The water feed of a firefighting robot runs rearward above its deck. Near the tail the pipe lies in a saddle, and this part holds it down there. Datum: the pipe's axis.

- Pipe: aluminium, 70 mm outside, painted, full of cold water in use.
- Saddle: 25 mm long along the pipe; its upper faces end 1 mm below the axis. It has 6.6 mm holes 54 mm to each side.
- Deck: its top is 95 mm below the axis, 6 mm thick, with M6 threads in line with those holes.
- Load: the hose pulls 1,000 N, 180 mm below the pipe. Over the 738 mm to the pipe's front flange that lifts it here with 244 N.
- A gas sensor stands 76 mm to one side.
- It must come off from above with the saddle left in place. Five a year, outdoors and wet.

At 244 N and five a year, a print in PA12 is enough: it needs no tool, doesn't corrode and won't scratch the painted pipe.

The cap is a block 132 mm wide and 25 mm long with a half bore of 71 mm. Its feet reach 1 mm below the axis and stand on the saddle, so the screws close the two halves and don't bend the cap over the pipe.

The top is 47 mm above the axis. With a 1.6 mm washer, the saddle and the deck, that makes 149.6 mm, so a stock M6 x 150 screw uses the whole thread.

This leaves 11.5 mm over the bore. Taken as a straight beam between screws 108 mm apart, 244 N gives 6.6 N m on a 25 x 11.5 mm section: 12 MPa, low for this nylon.

A cap that grips the pipe, with a 70 mm bore and its feet clear of the saddle, is loaded far more by its screws. At 6 N m, usual for a stainless M6, each pulls with about 5,000 N. Even if the bore bears evenly on the pipe, which takes 41 mm off the screw's lever of 54 mm, 13 mm is left: 65 N m on a 25 x 12 mm section, or 108 MPa, over twice this nylon's strength of about 48 MPa. Such a cap can crack when it is tightened. So the feet stand on the saddle and take the screws' pull, at about 7 MPa. The 71 mm bore leaves 0.5 mm over the pipe, so that paint and print tolerance don't hold them off. The pipe can rise by that much, but is kept down without being gripped, which is all that the hose's pull asks here.

CAD program (CadQuery, mm):

```python
"""Pipe cap. The pipe's axis lies along z, and y points up from it."""

import cadquery as cq

SIDES = (1, -1)  # left, right
CLEAR = {3: 3.4, 4: 4.5, 5: 5.5, 6: 6.6, 8: 9, 10: 11, 12: 13.5}

pipe_clamp_screw_x = 54
pipe_d = 70
cap_bore = pipe_d + 1  # room for paint and print tolerance, so that the feet reach the saddle
clamp_t, cap_foot = 25, -1  # the feet stand on the saddle, which takes the screws' pull
clamp_cap_h = 47
height = clamp_cap_h

bore = cq.Workplane("XY").circle(cap_bore / 2).extrude(clamp_t, both=True)
screws = (
    cq.Workplane("XZ")
    .pushPoints([(side * pipe_clamp_screw_x, 0) for side in SIDES])
    .circle(CLEAR[6] / 2)
    .extrude(height, both=True)
)

half = (
    cq.Workplane("XY")
    .box(2 * (pipe_clamp_screw_x + 12), height - cap_foot, clamp_t)
    .edges("|Z")
    .fillet(2)
    .translate((0, (height + cap_foot) / 2, 0))
    .cut(bore)
    .cut(screws)
)

result = half
```
